The encoder at the back of our servo motor needs a lid: 30,000 a year, in dust, oil mist and splashes, at up to 100 °C. Depths count rearward from the lid's sealing face; positions are from the motor axis.

- A flat rubber seal lies on that face and is squeezed from 1.5 to 1.1 mm. The joint is 80 mm across its slightly crowned sides, with each corner cut back through (28, 36), (28.8, 26.6), (33.4, 20.1) and (38.2, 19.4).
- Four Ø5 spacers at (±23.4, ±33) stop the lid. M3 × 16 socket screws pass through them into threads 9.5 mm deep and must engage at least 6 mm. The spacers are 4.5 mm long.
- Inside, a Ø69 circuit board cut to 44 mm high reaches 0.5 mm into the lid. Its two screw heads, Ø5.5 at (±30, 0), reach 4 mm.

Screw heads must not stand out at the back.

The lid has to match an irregular outline and press evenly on rubber, so it is die-cast in A380. Only its sealing face is milled and its four holes drilled.

It is 8.5 mm deep with a 2 mm back, which leaves 6.5 mm inside over screw heads that reach 4 mm. The room inside follows the board's shape and leaves a rim at least 3 mm wide for the seal.

At the screws the lid is 4 mm thick: 16 − 4 − 4.5 leaves 7.5 mm in the thread, against the 6 mm asked. The corners are notched down to that height from the back. The 3 mm heads then end at 7 mm, 1.5 mm below the back.

Draft is 1.5° outside and 3.5° inside, and every notch opens to the rear, so no slides are needed.

Between its screws the lid bows a little under the rubber's push, so the seal is squeezed less there.

CAD program (build123d, mm):

```python
"""Rear cover."""

from math import sqrt
from build123d import *

FRAME, SIDE_R, STOCK = 80, 500, 0.5
AXIS_H = FRAME / 2
COVER_DRAFT = 1.5
COVER_L, COVER_LUG, COVER_WALL = 8.5, 4, 2
REAR = (22, [(28, 36), (28.8, 26.6), (33.4, 20.1), (38.2, 19.4)], 15)
COVER_NOTCH = [(15, 40.3), (18.5, 38.8), (19.5, 30.5), (22, 28.5), (31, 25.6), (31, 40.3)]
COVER_ROOM = [(15.5, 36.5), (16.8, 28.5), (20.5, 25.8), (26.5, 24), (31.5, 17.2), (36.5, 15.5)]
COVER_SCREWS = GridLocations(46.8, 66, 2, 2).local_locations
CLEAR = {2: 2.4, 3: 3.4, 4: 4.5}


def section(top, between, side):
    """The body's outline: four slightly crowned sides, joined by four like corners."""
    crown = lambda t: AXIS_H - SIDE_R + sqrt(SIDE_R**2 - t**2)
    with BuildSketch() as outline:
        with BuildLine():
            for s in (1, -1):
                ThreePointArc((-top, s * crown(top)), (0, s * AXIS_H), (top, s * crown(top)))
                ThreePointArc((s * crown(side), -side), (s * AXIS_H, 0), (s * crown(side), side))
                for t in (1, -1):
                    Polyline([(s * x, t * y) for x, y in [(top, crown(top)), *between, (crown(side), side)]])
        make_face()
        if between:
            fillet([v for v in outline.vertices() if abs(v.X) > top + 1 and abs(v.Y) > side + 1], 1.5)
    return outline.sketch


def tapered(outline, start, end, angle):
    """An outline drawn from z = start to end, narrowing by its draft."""
    way = Plane((0, 0, start), z_dir=(0, 0, end - start))
    with BuildPart() as solid:
        with BuildSketch(Plane.XY.offset(start)):
            add(outline)
        extrude(amount=abs(end - start), dir=way.z_dir)
        draft(solid.faces().filter_by(Axis.Z, reverse=True), way, angle)
    return solid.part


def edges_at(part, z):
    return part.edges().filter_by_position(Axis.Z, z - 0.01, z + 0.01)


def cover_room():
    with BuildSketch() as room:
        half = [(x, -y) for x, y in COVER_ROOM] + COVER_ROOM[::-1]
        Polygon(*half, *[(-x, -y) for x, y in half], align=None)
        fillet(room.vertices(), 2)
    return tapered(room.sketch, -STOCK, COVER_L - COVER_WALL, 3.5)


def cover_casting():
    with BuildSketch() as notch:  # room for a screw's head
        Polygon(*COVER_NOTCH, align=None)
        fillet(notch.vertices().filter_by_position(Axis.X, 18, 23), 2)
    notches = [tapered(notch.sketch, COVER_L, COVER_LUG, 2)]
    for plane in (Plane.YZ, Plane.XZ):
        notches += [n.mirror(plane) for n in notches]
    with BuildPart() as casting:
        add(tapered(section(*REAR), -STOCK, COVER_L, COVER_DRAFT))
        add([*notches, cover_room()], mode=Mode.SUBTRACT)
        fillet(edges_at(casting, COVER_L - COVER_WALL), 1)
    return casting.part


with BuildPart() as cover:
    add(cover_casting())
    split(bisect_by=Plane.XY)
    with Locations(COVER_SCREWS):
        Hole(CLEAR[3] / 2)

result = cover.part
```
